A drone's electronics stand in a stack of three levels on four columns with M3 studs, 43.5 mm to the sides and 30 mm fore and aft of the stack's axis. From that axis, one level carries a flight controller on a 30.5 mm square of M3, the next a 0.12 kg computer on M2.5 feet at 72 x 42 mm, and the top one a mast foot on the same 30.5 mm square, a boom on two M3 screws 5 mm to each side and 27 mm behind, and panel sockets: 19 x 8 mm at 10 mm left, 26 mm forward, and 13 x 7 mm at 18 mm right, 26 mm forward, and 18 mm to each side, 27 mm behind. Modules of up to 3 W need cooling, air rises through the stack, foam walls of 129 mm radius curve in round points 135 by 135 mm away, another wall is 41 mm behind, and 30 stacks are built a year.

Three different plates would mean three programs and three kinds of spare. One plate with all the holes serves every level, and the shop cuts 90 alike.

It is 1 mm 6061, cut by laser, tumbled and anodised. Aluminium is chosen for heat: about 0.0106 m² of surface, both sides counted, sheds 3 W at 3 / (0.0106 x 8) = 35 K above the air. The loads are small.

The plate is 100 x 68 mm with 5 mm corners, which stay 5 mm from the curved foam walls and leave 7 mm behind. Air rises through a 26 mm hole in the middle and two slots of 26 x 8 mm beside it. On the top level the mast foot, 39 mm square, covers the middle hole, and the air takes the slots and the way round the plate's edges.

The socket windows have 0.1 mm of play all round for glue. The boom's two holes are 4.2 mm, for clinch nuts, which only the top level gets.

The model, in build123d:

```python
"""Deck. One pattern serves flight controller, computer, mast foot, boom and sockets. It spreads the heat of radio and tag reader."""

import math
from build123d import *

GLUE_GAP = 0.1
M3_CLEAR = 3.4
M2_5_CLEAR = 2.9
M3_CLINCH = 4.2
CLAMP_PITCH = 19
ROOT_CLAMPS = (35, 52)
STACK = 30.5  # the standard 30.5 mm square of drone controllers
DECK_L = 100
DECK_W = 68
DECK_T = 1
DECK_R = 5
POST_X, POST_Y = (ROOT_CLAMPS[1] + CLAMP_PITCH / 2) / math.sqrt(2), (ROOT_CLAMPS[1] - CLAMP_PITCH / 2) / math.sqrt(2)
COMPUTER_HOLES = (72, 42)
DECK_WINDOW_X, DECK_WINDOW, DECK_VENT = 25, (8, 26), 26
RIM_PLUG, RIM_PLUG_AT = (18, 7, 10), (-10, 26)
USB_PLUG = (12, 6, 14)
CAMERA_PLUG_AT = (18, 26)
TURRET_PLUG_AT = (18, -27)
SOCKET_WALL = 0.5
BOOM_SCREW = (5, -27)


def corners(x, y):
    return [(x, y), (-x, y), (-x, -y), (x, -y)]


POSTS = corners(POST_X, POST_Y)
STACK_HOLES = corners(STACK / 2, STACK / 2)


def pair(x, y):
    return [(x, y), (-x, y)]


DECK_SMALL_HOLES = corners(COMPUTER_HOLES[0] / 2, COMPUTER_HOLES[1] / 2)
USB_SOCKETS = [CAMERA_PLUG_AT] + pair(*TURRET_PLUG_AT)

with BuildPart() as deck:
    with BuildSketch():
        RectangleRounded(DECK_L, DECK_W, DECK_R)
        Circle(DECK_VENT / 2, mode=Mode.SUBTRACT)
        with Locations(pair(DECK_WINDOW_X, 0)):
            SlotOverall(DECK_WINDOW[1], DECK_WINDOW[0], rotation=90, mode=Mode.SUBTRACT)
        for (width, thickness, _), places in ((RIM_PLUG, [RIM_PLUG_AT]), (USB_PLUG, USB_SOCKETS)):
            with Locations(places):
                RectangleRounded(width + 2 * (SOCKET_WALL + GLUE_GAP), thickness + 2 * (SOCKET_WALL + GLUE_GAP), 1, mode=Mode.SUBTRACT)
    extrude(amount=DECK_T)
    with Locations(POSTS + STACK_HOLES):
        Hole(M3_CLEAR / 2)
    with Locations(pair(*BOOM_SCREW)):
        Hole(M3_CLINCH / 2)
    with Locations(DECK_SMALL_HOLES):
        Hole(M2_5_CLEAR / 2)

result = deck.part
```
